This plate holds together the belt drive that raises a robot's arm. Origin: midway between the two idler pins, on the face toward the belt; x along the belt, y toward the pulley, z out of the face.

- Idler pins: 15.01 mm stubs, 15 long, at x ±69.3, y 0.
- Reducer, on the back: axis at y 90, 80 mm pilot, M8 threads on a 100 circle at 45°, 130 mm square.
- Pulley in front: flanges 82 mm across; the belt is 50 wide and its near edge runs at z 7.
- Belt housing on the front: M8 screws at x ±61, y 72 and 108; its outline is 204 wide up to y 44 and 148 wide from there to y 155.
- Robot's head, behind: M8 threads at x ±128, y 2 and 30.

The belt pulls up to 3.0 kN along x. We build 200 a year.

The belt only tracks if pulley and idlers stand parallel. So one milled plate carries all three, and the back face, the 80 mm pilot and both pin holes are made in one set-up. The back face belongs there because it sets the angle of the reducer's shaft; the pilot only centres it. The pin holes are 14.98, a press fit for the stubs. The pilot hole has 0.03 of slip.

I use 22 mm of 6061-T6. The reducer's M8 screws go in from the front, and the belt passes over two of them at z 7. An 8 mm head standing on the face would touch it, so the heads are sunk 8.5, which leaves 13.5 mm under them. The housing's screws get threads right through the plate.

The outline follows the housing and adds wings out to x ±150 for the four head screws. These share the belt's pull at 3,030/4 = 760 N each. The belt's straight run is at y -31, 47 mm off the screws' middle, so it also tries to turn the plate: that adds 30 N along x and 275 N across it, and the most loaded screw takes about 830 N. They lie outside the housing, so the complete drive can be unbolted. Prop the arm first: only the brake in this drive's motor holds it up, and it falls once the screws are out.

The part in FreeCAD (millimetres):

```python
"""Lift flange."""

import itertools
import math

import FreeCAD as App
import Part
from FreeCAD import Vector

CLEARANCE = {3: 3.4, 4: 4.5, 5: 5.5, 6: 6.6, 8: 9, 10: 11, 16: 17.5, 20: 22}
COUNTERBORE = {4: 8, 5: 10, 6: 11, 8: 14, 10: 18}
BEARINGS = {6202: (15, 21.4, 35, 11), 6001: (12, 17.1, 28, 8)}  # bore, inner ring, outside, width
BELT_BACK = 2
PRESS = -0.02
SLIP = 0.03
LEAD_IN = 0.5
PULLEY_D = 74.6
PULLEY_Y = 90
IDLER_D = 60
IDLER_X = PULLEY_D / 2 + BELT_BACK + IDLER_D / 2
HOUSING_HALF = 74
HOUSING_WING = 102
HOUSING_Y = (-26, 44, 155)
HOUSING_SCREWS = (61, 18)
FLANGE_T = 22
EAR_X = 150
LIFT_EAR_Y = -10
REDUCER_PILOT = 80
REDUCER_CIRCLE = 100
UP = Vector(0, 0, 1)
DOWN = Vector(0, 0, -1)


def both(size, about=0):
    return about - size, about + size


def grid(xs, ys, z=0):
    return [Vector(x, y, z) for x, y in itertools.product(xs, ys)]


def drill(shape, places, d, depth, way=DOWN):
    return shape.cut([Part.makeCylinder(d / 2, depth, p, way) for p in places])


def clear(shape, places, size, depth, sink=0):
    """Clearance holes for screws of that size, counterbored as deep as sink."""
    shape = drill(shape, places, CLEARANCE[size], depth)
    if sink:
        shape = drill(shape, places, COUNTERBORE[size], sink)
    return shape


def ream(shape, places, d, depth, way=DOWN):
    """Fitted holes, with a lead-in."""
    shape = drill(shape, places, d, depth, way)
    return shape.cut([Part.makeCone(d / 2 + LEAD_IN, d / 2, LEAD_IN, p, way) for p in places])


def rounded(points):
    """A closed wire through the points; the third number rounds that corner."""
    flat, ends = [Vector(x, y, 0) for x, y, r in points], []
    for k, here in enumerate(flat):
        r = points[k][2]
        a = (flat[k - 1] - here).normalize()
        b = (flat[(k + 1) % len(flat)] - here).normalize()
        half = a.getAngle(b) / 2
        reach = r / math.tan(half)
        middle = here + (a + b).normalize() * (r * (1 / math.sin(half) - 1))
        ends.append((here + a * reach, middle, here + b * reach))
    edges = []
    for k, (start, middle, end) in enumerate(ends):
        edges.append(Part.Arc(start, middle, end).toShape())
        onward = ends[(k + 1) % len(ends)][0]
        if (onward - end).Length > 1e-6:
            edges.append(Part.LineSegment(end, onward).toShape())
    return Part.Wire(edges)


def mirrored(half):
    """The whole of an outline whose half at +x is given."""
    return half + [(-x, y, r) for x, y, r in half[::-1]]


HOUSING_HOLES = grid(both(HOUSING_SCREWS[0]), both(HOUSING_SCREWS[1], PULLEY_Y))
LIFT_EARS = grid(both(128), (2, 30))


def tee(wing, low, high):
    """The outline of a drive, with wings that reach out so far between those heights."""
    bottom, shoulder, top = HOUSING_Y
    ear = [(HOUSING_WING, bottom, 4), (HOUSING_WING, low, 4.5)] if low > bottom else []
    return mirrored(ear + [(wing, low, 4), (wing, high, 4), (HOUSING_HALF, high, 12), (HOUSING_HALF, top, 4)])


def make_flange(t, shape):
    flange = Part.Face(rounded(shape)).extrude(Vector(0, 0, -t))
    flange = ream(flange, [Vector(0, PULLEY_Y, -t)], REDUCER_PILOT + SLIP, t, UP)
    reach = REDUCER_CIRCLE / 2 / math.sqrt(2)
    flange = clear(flange, grid(both(reach), both(reach, PULLEY_Y)), 8, t, 8.5)
    flange = ream(flange, grid(both(IDLER_X), [0]), BEARINGS[6202][0] + PRESS, t)
    return drill(flange, HOUSING_HOLES, 8, t)


flange = make_flange(FLANGE_T, tee(EAR_X, LIFT_EAR_Y, HOUSING_Y[1]))
flange = clear(flange, LIFT_EARS, 8, FLANGE_T)

result = flange.removeSplitter()
Part.show(result)
```
